Every arm of our folding drone ends in a hinge piece that joins its tube to the body. One design should serve all four corners; two arms fold clockwise and two anticlockwise.

Datum: pivot axis at mid-height, x along the arm.
- Tube: carbon fibre, 20 mm outside, 18 mm inside, starting at x = 29 and bonded in. A 3 mm pin at x = 35 enters from below and fixes its angle.
- Fork: 20 mm high inside, with stop walls 12 mm from the arm's centre line, open and folded.
- Pivot: 6 mm bolt. From below, a key on it rises 3 mm into the part: 19 mm long across the arm, 8 mm wide at the underside, narrowing by 8 degrees on each flank. Allow 0.8 mm more travel for wear.
- A disc spring of 14 mm lies on top, round the pivot.
- An M3 set screw in the fork's top bears on the part at x = 17, 4 mm from the centre line toward the folded side. It takes up the open arm's play.
- Three 2.2 mm wires and two thinner leads pass the pivot into the tube.

The rotor lifts with 18 N at x = 245. Rain. 40,000 a year.

Wires and pivot want the same place, so I split the knuckle into two cheeks with a gap of about 10 mm between them. The bolt crosses the gap and the wires pass beside it into a 15 x 11 mm passage that widens toward the tube.

At 40,000 a year the piece is die-cast in aluminium A380. One core forms the socket and passage, another the gap. Everything is symmetrical about the arm's centre line, so one casting folds either way.

The tube is bonded 18 mm deep in its socket, where full thrust gives 18 x 198 mm = 3.6 N m at the mouth. The collar round it is up to 24.8 mm across.

Castings aren't accurate enough for a hinge without play. Both knuckle faces are milled to 19.8 mm, as are the wedge's flanks and a 0.4 mm recess that centres the disc spring. That leaves 0.2 mm in the fork. The disc spring presses with about 280 N there. The fork's milled floor ends 8.5 mm behind the pivot, and the arm tips about that edge: the spring holds 280 x 8.5 mm = 2.4 N m, but full thrust tips the arm with 18 x 253.5 mm = 4.6 N m. So the set screw must take up that play. The pivot and pin holes are reamed. The wedge's pocket is 3.8 mm deep, which leaves the 0.8 mm for wear. Paint keeps the rain off the cast faces only: the milled faces and reamed holes must stay free of it to keep their fits, and so must the socket, or the tube would be bonded to paint. So the machined piece needs a conversion coating all over, then paint with those places masked, and grease in the hinge. Carbon corrodes wet aluminium that it touches, so the adhesive must cover the tube's end and the whole socket.

CAD program (CadQuery, mm):

```python
"""Arm root. Both faces of the knuckle, the disc spring's recess and the wedge's flanks are milled."""

import math
import cadquery as cq

STOCK = 0.3                     # on the faces of a casting that are milled
TUBE_D = 20
TUBE_START = 29
KNUCKLE_R = 12
KNUCKLE_H = 9.9
TUBE_PIN_X = 35
TUBE_HOLE = 3
BOLT_D = 6
KEY = (8, 19)
KEY_GRIP = 3
WEDGE = 8
WEDGE_WEAR = 0.8
DISC, DISC_RECESS = (7.2, 14, 0.5), 0.4     # DIN 2093 B 14 (bore, outside, thickness), and the depth of its recess in the knuckle


def slope(degrees):
    return math.tan(math.radians(degrees))


def rounded(width, height, r):
    return cq.Sketch().rect(width, height).vertices().fillet(r)


def turned(profile):
    """A body of revolution about the tube's axis, from its section as (x, radius)."""
    return cq.Workplane("XY").polyline(profile).close().revolve(360, (0, 0, 0), (1, 0, 0))


ROOT_END, KNUCKLE_END = 47, 25.75
WEDGE_FLOOR, WEDGE_ENDS = KEY_GRIP + WEDGE_WEAR - KNUCKLE_H, 0.2


def wedge_plan(z, ends=0.0):
    """The key's wedge at that height; it narrows from the knuckle's underside upward."""
    x, y = KEY[0] / 2 - (z + KNUCKLE_H) * slope(WEDGE), KEY[1] / 2 + ends - (z + KNUCKLE_H) * slope(1)
    return rounded(2 * x, 2 * y, 1).moved(cq.Location((0, 0, z)))


def wire_way(x0, x1):
    """The passage from the knuckle to the tube, which widens toward the tube."""
    grow = (x1 - x0) * slope(1)
    return (
        cq.Workplane("YZ", origin=(x0, 0, 0))
        .placeSketch(
            rounded(15.2, 10.8, 3),
            rounded(15.2 + 2 * grow, 10.8 + 2 * grow, 3 + grow).moved(cq.Location((0, 0, x1 - x0))),
        )
        .loft(ruled=True)
    )


def wedge_pocket():
    """The lock bolt's wedge seats on these flanks."""
    return (
        cq.Workplane("XY")
        .placeSketch(wedge_plan(-KNUCKLE_H - 1, WEDGE_ENDS), wedge_plan(WEDGE_FLOOR, WEDGE_ENDS))
        .loft(ruled=True)
    )


def knuckle_plan(z, inset):
    x0, x1, y = -KNUCKLE_R + inset, 25.7 - inset, KNUCKLE_R - inset
    return (
        cq.Sketch()
        .polygon([(x0, -y), (x1, -y), (x1, y), (x0, y), (x0, -y)])
        .vertices("<X").fillet(KNUCKLE_R - 0.1 - inset)
        .reset()
        .vertices(">X").fillet(0.6 - inset)
        .moved(cq.Location((0, 0, z)))
    )


knuckle = (
    cq.Workplane("XY")
    .placeSketch(
        knuckle_plan(-KNUCKLE_H - STOCK, 0.12),
        knuckle_plan(0, 0),
        knuckle_plan(KNUCKLE_H + STOCK, 0.12),
    )
    .loft(ruled=True)
)
sleeve = turned([(25.2, 0), (25.2, 9.7), (27.7, 12.4), (33, 12.4), (ROOT_END - 0.8, 11.4), (ROOT_END, 11.1), (ROOT_END, 0)])

# The tube's socket with the wires' way behind it, and the gap between the cheeks
socket_r = (TUBE_D + 0.06) / 2
socket = turned([
    (TUBE_START, 0),
    (TUBE_START, socket_r),
    (TUBE_START + 50, socket_r + 50 * slope(0.55)),
    (TUBE_START + 50, 0),
])
gap = (
    cq.Workplane("YZ", origin=(8, 0, 0.15))
    .rect(28, 9.9)
    .workplane(offset=-53)
    .rect(29.6, 11.5)
    .loft(ruled=True)
)

bolt_bore = cq.Workplane("XY", origin=(0, 0, KNUCKLE_H)).circle(BOLT_D / 2).extrude(-(2 * KNUCKLE_H + 1))
pin_bore = cq.Workplane("XY", origin=(TUBE_PIN_X, 0, -12.6)).circle(TUBE_HOLE / 2).extrude(5.3)

face = cq.Workplane("XY", origin=(-20, -20, KNUCKLE_H)).box(KNUCKLE_END + 20, 40, 20 - KNUCKLE_H, centered=False)
disc_recess = cq.Workplane("XY", origin=(0, 0, KNUCKLE_H - DISC_RECESS)).circle((DISC[1] + 0.3) / 2).extrude(1)

result = (
    knuckle.union(sleeve)
    .cut(socket)
    .cut(wire_way(8, TUBE_START + 1))
    .cut(gap)
    .cut(face)
    .cut(face.mirror("XY"))
    .cut(wedge_pocket())
    .cut(disc_recess)
    .cut(bolt_bore)
    .cut(pin_bore)
)
```
